Make the large gear of a robot's first swivel stage, 300 a year. It hangs under the hollow input flange of a reducer, in a closed grease room.

Measured downward from the flange face:
- The flange has a 55.96 mm spigot, 6 mm long, and six M5 threads on a 68 mm circle.
- The driving pinion has 22 teeth of module 2 and a 20 degree pressure angle. Its axis is 100 mm away and its teeth run from 0 to 18 mm.
- The room is 173 mm across, with a fixed floor at 26 mm.
- A fixed tube, 45 mm across, passes through the middle.

The gear passes 38 N m at peak, in both directions, at up to 813 rpm. Play at the teeth shows at the tool, so it must be small.

At 100 mm centre distance and module 2 the pair has 100 teeth in all, which leaves 78 for this gear and a tip diameter of 160 mm. That clears the room's wall by 6.5 mm.

Peak tooth force is 38 / 0.078 = 487 N, which is light, so the 16 mm width is not set by strength. It keeps the teeth within the pinion's 18 mm. The load reverses all day, so wear matters more: the gear is 16MnCr5, turned, hobbed and case-hardened. The 56 mm bore is ground afterwards, because it centres the teeth on the spigot.

Six 5.5 mm holes take M5 screws from below. Tightened to about 8 kN each, they hold 6 x 8,000 x 0.12 x 0.034 = 196 N m by friction, so no key is needed. The heads lie on the plain underside, where 10 mm of room remains. The disc is flat on both sides, which suits stacking on the hobbing arbor.

The model, in FreeCAD:

```python
"""Centre gear. z runs upward from its underside; the flange face lies at z = 16."""

import math

import FreeCAD as App
import Part
from FreeCAD import Vector

CLEAR = {3: 3.4, 4: 4.5, 5: 5.5, 6: 6.6, 8: 9, 10: 11, 16: 18}
CENTRE_PCD = 68

MODULE = 2
TEETH = 78
BACKLASH = 0.1
HEIGHT = 16
OUTSIDE = 160
BORE = 56
EDGE = 0.5

ORIGIN = Vector(0, 0, 0)
UP = Vector(0, 0, 1)


def polar(r, angle, z=0):
    return Vector(r * math.cos(math.radians(angle)), r * math.sin(math.radians(angle)), z)


def ring(pcd, count, first=0):
    return [polar(pcd / 2, first + 360 * k / count) for k in range(count)]


def tooth_gap(module, teeth, backlash):
    """The gap between two involute teeth of 20 degrees, about the +X axis of their wheel."""
    pitch = module * teeth / 2
    base, root, tip = pitch * math.cos(math.radians(20)), pitch - 1.25 * module, pitch + 1.3 * module

    def involute(r):
        return math.tan(math.acos(base / r)) - math.acos(base / r)

    def flank(r, side):
        half = (math.pi * module / 2 + backlash) / 2 / pitch + involute(r) - involute(pitch)
        return polar(r, side * math.degrees(half))

    middle = pitch + 0.1 * module
    return Part.Face(Part.Wire([
        Part.Arc(flank(root, -1), flank(middle, -1), flank(tip, -1)).toShape(),
        Part.LineSegment(flank(tip, -1), flank(tip, 1)).toShape(),
        Part.Arc(flank(tip, 1), flank(middle, 1), flank(root, 1)).toShape(),
        Part.LineSegment(flank(root, 1), flank(root, -1)).toShape(),
    ]))


# The blank, with its edges broken and its seam turned into a tooth gap
blank = Part.makeCylinder(OUTSIDE / 2, HEIGHT).cut(Part.makeCylinder(BORE / 2, HEIGHT))
blank = blank.makeChamfer(EDGE, [e for e in blank.Edges if isinstance(e.Curve, Part.Circle)])
blank = blank.rotated(ORIGIN, UP, 180 / TEETH)

# A tooth lies on +X
gap = tooth_gap(MODULE, TEETH, BACKLASH).translated(Vector(0, 0, -1)).extrude(Vector(0, 0, HEIGHT + 2))
gaps = [gap.rotated(ORIGIN, UP, (k + 0.5) * 360 / TEETH) for k in range(TEETH)]

screws = [Part.makeCylinder(CLEAR[5] / 2, HEIGHT + 2, p - UP) for p in ring(CENTRE_PCD, 6)]

result = blank.cut(gaps).cut(screws)
Part.show(result)
```
